A steel hull full of electronics is open at the top and needs a lid. A box of 120 kg stands over it on eight rubber mounts, whose M8 studs pass through the lid.

From the middle of the hull's top, x forward, y left, in mm:
- Hull top: 1,180 x 690 outside, with flat flanges along both sides.
- Studs at x = -450, -190, 290 and 550, y = +/-323. Round each, a washer 21 across and 4 thick lies on the flange under the lid.
- A foam seal, 6 thick when free, lies between hull and lid. It runs just inboard of the two stud rows, from the hull's rear edge to x = 344. At both ends it crosses the hull on the top edge of a 3 mm wall.
- A cable gland M25 enters at (-335, -120).
- The box's bearers are 30 above the lid.
- A hatch on the rear wall stands out 8 beyond the hull's rear edge. Its top is 12 below the hull's top.

The mounts press down with up to 441 N each in a 3 g jolt. Rain and hosed mud. 20 a year.

The lid has to spread the seal's pressure between studs that are up to 480 mm apart, and a flat sheet would bow up there. So I bend all four edges down: 3 mm 5052, laser cut, with skirts that reach 18 mm below the top. They stiffen the edge, and they hang 11 mm below the hull's top, so water drips off outside the seal. The rear one ends 1 mm above the hatch, so it can't be deeper.

The skirts are too far away to help the seal's front run. That crosses 646 mm of flat sheet between the stud rows, 249 mm behind the front skirt. Foam squeezed by a third presses back with about 0.05 MPa, which is 0.15 N/mm on the wall's 3 mm edge. Even if 800 mm of the sheet's length resists, a steady 0.15 N/mm would raise the middle of a plain sheet by 2.7 mm. The foam is squeezed by only 2 and pushes less as it opens, so the sheet would settle at 2.7 / (1 + 2.7 / 2) = 1.15 mm. That would leave the foam squeezed by 0.85, a seventh of its thickness instead of a third, and hosed water could get in. So an aluminium angle 25 x 25 x 3, 680 long, is riveted across the lid's top with its foot from x = 346 to 371. It stays 5 lower than the bearers. Under a steady 0.15 N/mm the angle bows by 0.6 mm; as the foam eases it settles at 0.5, which leaves the foam a quarter squeezed, enough for closed-cell foam.

Seven 4 mm aluminium blind rivets hold the angle at x = 360, outside the seal, the end ones in line with the stud rows. They go in from below: over the flanges there are only 4 mm under the sheet, which clear a head of 1.7 but hardly a rivet's tail.

Outside it measures 1,192 x 702, which leaves 3 mm all round the hull for welding errors. The corners stay open, since they lie outside the seal.

Eight 9 mm holes take the studs. The box's weight goes straight through the sheet into the washers: 441 N on 283 mm2 is 1.6 MPa. The washers also set the foam at 4 mm, a third squeezed. A 25.2 mm hole takes the gland. Aluminium keeps the lid light to lift off; it is powder coated.

The part in CadQuery (millimetres):

```python
"""Hull lid. About the middle of its top, 7 above the hull's top; the skirts stiffen its edges, and a riveted angle stiffens it at the seal's front run. The x values below count from a point 50 ahead of that middle, and HULL_X takes this out."""

import cadquery as cq

HULL_FLANGE_Y = 345
HULL_REAR = -640
HULL_NOSE = 540
LID_T = 3
LID_SKIRT = 18
MOUNT_Y = 323
GLAND_AT = (-385, -120)
GLAND_HOLE = 25.2
BRACE, BRACE_T, BRACE_L, BRACE_X = 25, 3, 680, 296  # an angle across the top; its heel stands 2 ahead of the seal
RIVET_HOLE, RIVET_OFF = 4.1, 14  # for 4 mm blind rivets, heads below; their distance from the angle's heel
BEARER_XS = (-500, -240, 240, 500)
CLEAR = {3: 3.4, 4: 4.5, 5: 5.5, 6: 6.6, 8: 9, 10: 11, 12: 13}
SIDES = (-1, 1)


def grown(size, margin):
    return (size[0] + 2 * margin, size[1] + 2 * margin)


def folded(span, width, depth, t):
    """A sheet under z = 0 with its two ends in x bent down; the inside radius is t."""
    outside = (
        cq.Workplane("XY")
        .box(span, width, depth, centered=(True, True, False))
        .translate((0, 0, -depth))
        .edges("|Y and >Z")
        .fillet(2 * t)
    )
    inside = (
        cq.Workplane("XY")
        .box(span - 2 * t, width, depth - t, centered=(True, True, False))
        .translate((0, 0, -depth))
        .edges("|Y and >Z")
        .fillet(t)
    )
    return outside.cut(inside)


MOUNT_SPOTS = [(x, side * MOUNT_Y) for x in BEARER_XS for side in SIDES]
HULL_L, HULL_X = HULL_NOSE - HULL_REAR, (HULL_NOSE + HULL_REAR) / 2


def tray(size, depth, t):
    """A sheet under z = 0 with its four edges bent down."""
    length, width = size
    ends = folded(length, width - 4 * t, depth, t)
    sides = folded(width, length - 4 * t, depth, t).rotate((0, 0, 0), (0, 0, 1), 90)
    return ends.union(sides)


# the riveted angle, drawn as one with the sheet
brace = (
    cq.Workplane("XY")
    .box(BRACE, BRACE_L, BRACE_T, centered=(False, True, False))
    .union(cq.Workplane("XY").box(BRACE_T, BRACE_L, BRACE, centered=(False, True, False)))
    .translate((BRACE_X - HULL_X, 0, 0))
)

lid = tray(grown((HULL_L, 2 * HULL_FLANGE_Y), 2 * LID_T), LID_SKIRT, LID_T).union(brace)
lid = (
    lid.copyWorkplane(cq.Workplane("XY", origin=(0, 0, BRACE_T)))
    .pushPoints([(BRACE_X + RIVET_OFF - HULL_X, k * MOUNT_Y / 3) for k in range(-3, 4)])
    .hole(RIVET_HOLE, BRACE_T + LID_T)
)
lid = (
    lid.copyWorkplane(cq.Workplane("XY"))
    .pushPoints([(x - HULL_X, y) for x, y in MOUNT_SPOTS])
    .hole(CLEAR[8], LID_T)
)
lid = (
    lid.copyWorkplane(cq.Workplane("XY"))
    .pushPoints([(GLAND_AT[0] - HULL_X, GLAND_AT[1])])
    .hole(GLAND_HOLE, LID_T)
)

result = lid
```
